This part ties a wafer prealigner together and bolts it to the host. Measure x from the rear end, y from the centre line, z from the host's ledge.

- Ledge: 70 mm deep; M5 screws from below at x 9 and 54, y ±47; 4 mm dowels at x 31.5, y ±47.
- Belt: z 9.5 to 15.5, between a 14 mm pulley at x 33 and a 53 mm one at x 240. It is fitted from below.
- Spindle housing: 75 mm diameter, landing at z 15 from above. Vacuum feed: 75 mm, landing at z 8 from below. Both centre at x 240.
- Tower and deck: on top at z 17, parted near x 63. A dust shim, 16 x 90 x 0.3 mm from x 55, lies sunk under both and roofs the belt's window at the gap.
- Cables: y -41 to -28, from the tower to x 98. A 4 mm tube runs from x 30, y 34 to the feed.
- Lower cover: 270 x 82 x 1.5 mm, from x 12, clear of the ledge.

The chuck takes 10 N downward. Limits are 330 x 130 mm. Clean room; 400 a year.

The plate overhangs its ledge by most of its length, so stiffness and a common reference for both ends decide it. I mill it from 25 mm 6061 plate: 293 x 106 mm, 15 mm thick, plus a 2 mm pad that ends at x 58 and ramps out by 68.

A through window with 36 and 57 mm round ends lets the belt in from below and clears the large pulley by 2 mm all round. Between the two 75 mm registers stays a 7 mm shelf that takes the screws of housing and feed block. The underside is clocked in on the pulley's bay to keep the registers within 0.03 mm.

The cable channel stops at z 4, leaving a floor, while the tube has a 5 mm groove from below. The pad is recessed 2 mm for the cover, which then clears the ledge by 0.5. Anodising protects the surface; earthing seats and threads are masked.

CAD program (FreeCAD, mm):

```python
"""Base plate."""

import FreeCAD as App
import Part
from FreeCAD import Vector
from math import acos, cos, degrees, radians, sin, tan

PITCH = {2: 0.4, 2.5: 0.45, 3: 0.5, 4: 0.7, 5: 0.8}  # metric coarse
CLEAR = {2: 2.4, 2.5: 2.9, 3: 3.4, 4: 4.5}  # clearance holes
COUNTERBORE = {3: 6, 4: 8}
LEAD_IN = 0.3
DOWEL_TIGHT = 2.98
UP = Vector(0, 0, 1)
DOWN = Vector(0, 0, -1)


def at(spots, z, dx=0, dy=0):
    return [Vector(x + dx, y + dy, z) for x, y in spots]


def grid(xs, ys):
    return [(x, y) for x in xs for y in ys]


def both(v):
    return (-v, v)


def polar(r, angles):
    return [(r * cos(radians(a)), r * sin(radians(a))) for a in angles]


LENGTH, WIDTH, NOSE_R = 293, 106, 28
HALF = WIDTH / 2
AXIS_X = 240  # theta
PAD_H, PAD_L, PAD_RAMP = 2, 58, 10
BASE_Z = 17
TOWER_L = 63
SENSOR_X = 95
MOTOR_X = 33  # 207 between centres, for a belt of 512
HOUSING_Z = 15
RING_D = 75
BAY_D = 57
BAY_Z = 8
SCREW_CIRCLE = 66
CARTRIDGE_SCREW_SEAT = 3.8
HOUSING_SCREWS = polar(SCREW_CIRCLE / 2, (-105, -35, 35, 105))
INLET_AT = (19, 34)
SWITCH_X = 30
TUBE_BEND = 10
OUTLET_AT = (SWITCH_X, INLET_AT[1])
PORT_ANGLE = 140  # of the feed block's port, which leads the tube out of the belt's way
TUBE_KNEE = (AXIS_X + OUTLET_AT[1] / tan(radians(PORT_ANGLE)), OUTLET_AT[1])
FEED_SCREW_ANGLES = (-85, 0, 85)
FEED_LAND = 2
FEED_RELIEF_D = RING_D + 0.6
CAVITY_R, MOTOR_BAY_D = 6, 36  # the belt's window runs from the motor's bay to the pulley's
CABLE_CHANNEL, CHANNEL_FLOOR_Z = (18, 98, -41, -28), 4
TUBE_SHAFT, GROOVE_W, GROOVE_Z = (24, 46, 30, 38), 5, 7.3
SHIM = (55, 71, -45, 45)
SHIM_R = 4
SHIM_GAP = 0.3
SHIM_SEAT = 0.4
BELT_COVER, BELT_COVER_R, BELT_COVER_GAP = (12, 282, -41, 41), 8, 0.5
BELT_COVER_SCREWS = [(x, side * y) for x, y in ((20, 24), (105, 26), (180, 28), (275, 30)) for side in both(1)]
MOUNT_SCREWS, MOUNT_DOWELS = grid((9, 54), both(47)), grid([TOWER_L / 2], both(47))
FRAME_SCREWS = grid((20, 43), both(46.5))
FRAME_DOWELS = [(10, -9), (10, 9)]
DECK_SCREWS = [(164, 44), (286, -23), (286, 23)]
UNDER_SCREWS = grid([SENSOR_X], both(45.5))
DECK_DOWELS = [(140, 46.5), (270, -42)]
# name, kind, size, spots, way, depth, blind, a counterbore's depth
BASE_HOLES = [("frame screws", "tapped", 4, at(FRAME_SCREWS, BASE_Z), DOWN, 9, True, 0),
              ("deck screws", "tapped", 3, at(DECK_SCREWS + UNDER_SCREWS, BASE_Z), DOWN, 9.5, True, 0),
              ("frame and deck dowels", "reamed", DOWEL_TIGHT, at(FRAME_DOWELS + DECK_DOWELS, BASE_Z), DOWN, 6, True, 0),
              ("feed block screws", "tapped", 3, at(polar(SCREW_CIRCLE / 2, FEED_SCREW_ANGLES), HOUSING_Z, AXIS_X), DOWN, HOUSING_Z - BAY_Z, False, 0),
              ("cartridge screws", "counterbored", 3, at(HOUSING_SCREWS, BAY_Z, AXIS_X), UP, HOUSING_Z - BAY_Z, False, CARTRIDGE_SCREW_SEAT),
              ("belt cover screws", "tapped", 2, at(BELT_COVER_SCREWS, PAD_H), UP, 5.5, True, 0),
              ("mounting screws", "tapped", 5, at(MOUNT_SCREWS, 0), UP, 10, True, 0),
              ("mounting dowels", "reamed", 4, at(MOUNT_DOWELS, 0), UP, 8, True, 0)]


def patch(x0, x1, y0, y1, r, z, height):
    """A block between those limits, with its upright edges rounded."""
    block = Part.makeBox(x1 - x0, y1 - y0, height, Vector(x0, y0, z))
    return block.makeFillet(r, [e for e in block.Edges if e.BoundBox.ZLength > height / 2])


def rod(body, spots, way, d, length):
    """Cuts a round hole at each spot."""
    return body.cut([Part.makeCylinder(d / 2, length, spot, way) for spot in spots])


def seat(body, spot, way, d, depth, lead_in=LEAD_IN):
    """A bored seat with its lead-in."""
    body = rod(body, [spot], way, d, depth)
    return body.cut(Part.makeCone(d / 2 + lead_in, d / 2, lead_in, spot, way))


def tap_drill(size):
    return round((size - PITCH[size]) * 20) / 20


def drill(body, table):
    """Cuts every hole of a piece's hole table."""
    for name, kind, size, spots, way, depth, blind, extra in table:
        if kind == "reamed":
            for spot in spots:
                body = seat(body, spot, way, size, depth)
        else:
            body = rod(body, spots, way, CLEAR[size] if kind == "counterbored" else size, depth)
        if kind == "tapped" and blind:
            body = rod(body, spots, way, tap_drill(size), depth + 2 * PITCH[size])
        elif kind == "counterbored":
            body = rod(body, spots, way, COUNTERBORE[size], extra)
    return body


def line(a, b):
    return Part.LineSegment(a, b).toShape()


def arc(a, b, c):
    return Part.Arc(a, b, c).toShape()


def base_outline(z, height):
    block = Part.makeBox(LENGTH, WIDTH, height, Vector(0, -HALF, z))
    nose = [e for e in block.Edges if e.BoundBox.ZLength > height / 2 and e.CenterOfMass.x > LENGTH - 1]
    return block.makeFillet(NOSE_R, nose)


def round_both(a, first_d, b, second_d):
    """Two circles and the tangents between them, as a band lies round two wheels."""
    way = (b - a).normalize()
    turn = degrees(acos((first_d - second_d) / 2 / (b - a).Length))
    left, right = (App.Rotation(UP, angle).multVec(way) for angle in (turn, -turn))
    r1, r2 = first_d / 2, second_d / 2
    return Part.Face(Part.Wire([
        line(a + right * r1, b + right * r2),
        arc(b + right * r2, b + way * r2, b + left * r2),
        line(b + left * r2, a + left * r1),
        arc(a + left * r1, a - way * r1, a + right * r1)]))


def tube_groove():
    """The groove in the base's underside that leads the chuck's tube past the belt's window."""
    turn = 180 - PORT_ANGLE
    centre = Vector(TUBE_KNEE[0] - TUBE_BEND * tan(radians(turn / 2)), TUBE_KNEE[1] - TUBE_BEND, 0)
    first, middle, last = (Vector(x, y, 0) for x, y in polar(1, (90 - turn, 90 - turn / 2, 90)))
    start, end = Vector(AXIS_X, 0, 0), Vector(*OUTLET_AT, 0)
    half = GROOVE_W / 2
    outer, inner = TUBE_BEND + half, TUBE_BEND - half
    return Part.Face(Part.Wire([
        line(start + first * half, centre + first * outer),
        arc(centre + first * outer, centre + middle * outer, centre + last * outer),
        line(centre + last * outer, end + last * half),
        line(end + last * half, end - last * half),
        line(end - last * half, centre + last * inner),
        arc(centre + last * inner, centre + middle * inner, centre + first * inner),
        line(centre + first * inner, start - first * half),
        line(start - first * half, start + first * half)]))


body = base_outline(PAD_H, BASE_Z - PAD_H)

# the mounting pad runs out in a ramp
pad = Part.Face(Part.makePolygon([Vector(x, HALF, z) for x, z in (
    (0, 0), (PAD_L, 0), (PAD_L + PAD_RAMP, PAD_H), (0, PAD_H), (0, 0))]))
body = body.fuse(pad.extrude(Vector(0, -WIDTH, 0))).removeSplitter()

# the belt goes in and out through this window
window = round_both(Vector(MOTOR_X, 0, 0), MOTOR_BAY_D, Vector(AXIS_X, 0, 0), BAY_D)
body = body.cut(window.extrude(UP * BASE_Z))
body = body.cut(patch(*TUBE_SHAFT, 3.5, 0, BASE_Z))

body = body.cut(patch(*CABLE_CHANNEL, CAVITY_R, CHANNEL_FLOOR_Z, BASE_Z - CHANNEL_FLOOR_Z))

x0, x1, y0, y1 = SHIM
body = body.cut(patch(x0 - SHIM_GAP, x1 + SHIM_GAP, y0 - SHIM_GAP, y1 + SHIM_GAP, SHIM_R + SHIM_GAP,
                      BASE_Z - SHIM_SEAT, SHIM_SEAT))

# room for the belt cover in the pad
x0, x1, y0, y1 = BELT_COVER
body = body.cut(patch(x0 - BELT_COVER_GAP, x1, y0 - BELT_COVER_GAP, y1 + BELT_COVER_GAP,
                      BELT_COVER_R + BELT_COVER_GAP, 0, PAD_H))

body = body.cut(tube_groove().extrude(UP * GROOVE_Z))
body = seat(body, Vector(AXIS_X, 0, BASE_Z), DOWN, RING_D, BASE_Z - HOUSING_Z)  # register of the spindle cartridge
body = seat(body, Vector(AXIS_X, 0, PAD_H), UP, FEED_RELIEF_D, BAY_Z - FEED_LAND - PAD_H)
body = rod(body, [Vector(AXIS_X, 0, BAY_Z)], DOWN, RING_D, FEED_LAND)  # register of the feed block
body = drill(body, BASE_HOLES)

result = body.removeSplitter()
Part.show(result)
```
